We need the rocking iron of a mains relay, 1,000,000 a year. It closes the magnetic path and moves the contacts. Sizes are in mm from the middle of the yoke's top front edge, on which it rocks by 2.6°: x across, z up.
- Yoke: 1.5 thick. Ears at x ±6.7 to ±8.5 stand 1.0 forward of the edge, their tops at z 0.
- Pole: 7.0 across at z -9.9, level with the edge. The armature stops on it.
- Spring: a loop of 2.8 inside pulls rearward with 2.9 N at z 3.3.
- Contact carrier and insulating shield: two 1.6 studs at x ±5.5, z -5.2, from the front.
- Room: x ±8.8, z -14 to 6.
- It closes on a peak of the AC pull at 176 V, holds without humming and releases by 66 V.
- Estimated peak flux through it is 26 µWb.

Flat steel does the whole job, so the armature is blanked from 1.2 mm DC01 and given a magnetic anneal. The narrowest iron in the flux's path is beside the stud holes: (16.4 - 2 x 1.8) x 1.2 = 15.4 mm². The estimated flux gives 26 / 15.4 = 1.7 T there. More thickness would lower that, but at about 2.3 g the plate is light enough to have a chance of closing on one peak, which needs a test.

Notches 1.7 mm high hang it on the yoke's 1.5 mm ears, with 0.1 mm a side at the neck. It can rock there without a pin.

The spring's hook has a 1.5 mm neck at 3.3 mm above the edge. Its head measures 2.1 x 1.2 mm, or 2.4 mm across corners, so the 2.8 mm loop passes over it.

The plating is electroless nickel with high phosphorus. It is non-magnetic, so it leaves a thin gap on the pole for release. A thick shim would make the hold weaker and noisier.

The model, in FreeCAD:

```python
"""Armature."""

import math

import FreeCAD as App
import Part
from FreeCAD import Vector

PLAY = 0.1
YOKE_T = 1.5
LEG_X = 6.7
HOOK_W = 2.1
HOOK_NECK = 1.5
HOOK_UP = 3.3
ARMATURE_T, ARMATURE_X, ARMATURE_L, ARMATURE_TOP = 1.2, 8.2, 13.2, 2.2
NECK_X, NECK_H = LEG_X - PLAY, YOKE_T + 2 * PLAY  # room to rock between the yoke's ears
BAR_Z = -5.2
STUD_X = 5.5
STUD_HOLE = 1.8
STUDS = [(-STUD_X, BAR_Z), (STUD_X, BAR_Z)]


def mirrored(half):
    """The corners of a whole outline from those of its right half."""
    return half + [(-u, v, r) for u, v, r in reversed(half)]


def outline(corners):
    """A face from corners (u, v, radius)."""
    points = [Vector(u, 0, v) for u, v, _ in corners]
    edges = []
    starts, ends = [], []
    for i, (_, _, r) in enumerate(corners):
        p = points[i]
        if not r:
            starts.append(p)
            ends.append(p)
            continue
        a = (points[i - 1] - p).normalize()
        b = (points[(i + 1) % len(points)] - p).normalize()
        half_angle = a.getAngle(b) / 2
        setback = r / math.tan(half_angle)
        starts.append(p + a * setback)
        ends.append(p + b * setback)
    for i, (_, _, r) in enumerate(corners):
        edges.append(Part.LineSegment(ends[i - 1], starts[i]).toShape())
        if r:
            p = points[i]
            a, b = starts[i] - p, ends[i] - p
            half_angle = a.getAngle(b) / 2
            middle = p + (a + b).normalize() * (r / math.sin(half_angle) - r)
            edges.append(Part.Arc(starts[i], middle, ends[i]).toShape())
    return Part.Face(Part.Wire(edges))


def hook_half(z, r):
    """A hook for the spring, with its neck at z. Corners are (x, z, radius)."""
    return [(HOOK_W / 2, z - 1.1, r), (HOOK_NECK / 2, z - 0.4, r), (HOOK_NECK / 2, z + 0.4, r), (HOOK_W / 2, z + 0.7, r), (HOOK_W / 2, z + 1.7, r)]


ARMATURE_CORNERS = mirrored([
    (ARMATURE_X - 1.5, -ARMATURE_L, 0.6), (ARMATURE_X, 1 - ARMATURE_L, 0.6),
    (ARMATURE_X, -NECK_H, 0.3), (NECK_X, -NECK_H, 0), (NECK_X, 0, 0), (ARMATURE_X, 0, 0.3),  # it hangs on the yoke's ear by this notch
    (ARMATURE_X, ARMATURE_TOP, 0.6), *hook_half(HOOK_UP, 0.3),
])

armature = outline(ARMATURE_CORNERS).extrude(Vector(0, ARMATURE_T, 0))
for x, z in STUDS:
    armature = armature.cut(Part.makeCylinder(STUD_HOLE / 2, ARMATURE_T + 2, Vector(x, -1, z), Vector(0, 1, 0)))

result = armature
Part.show(result)
```
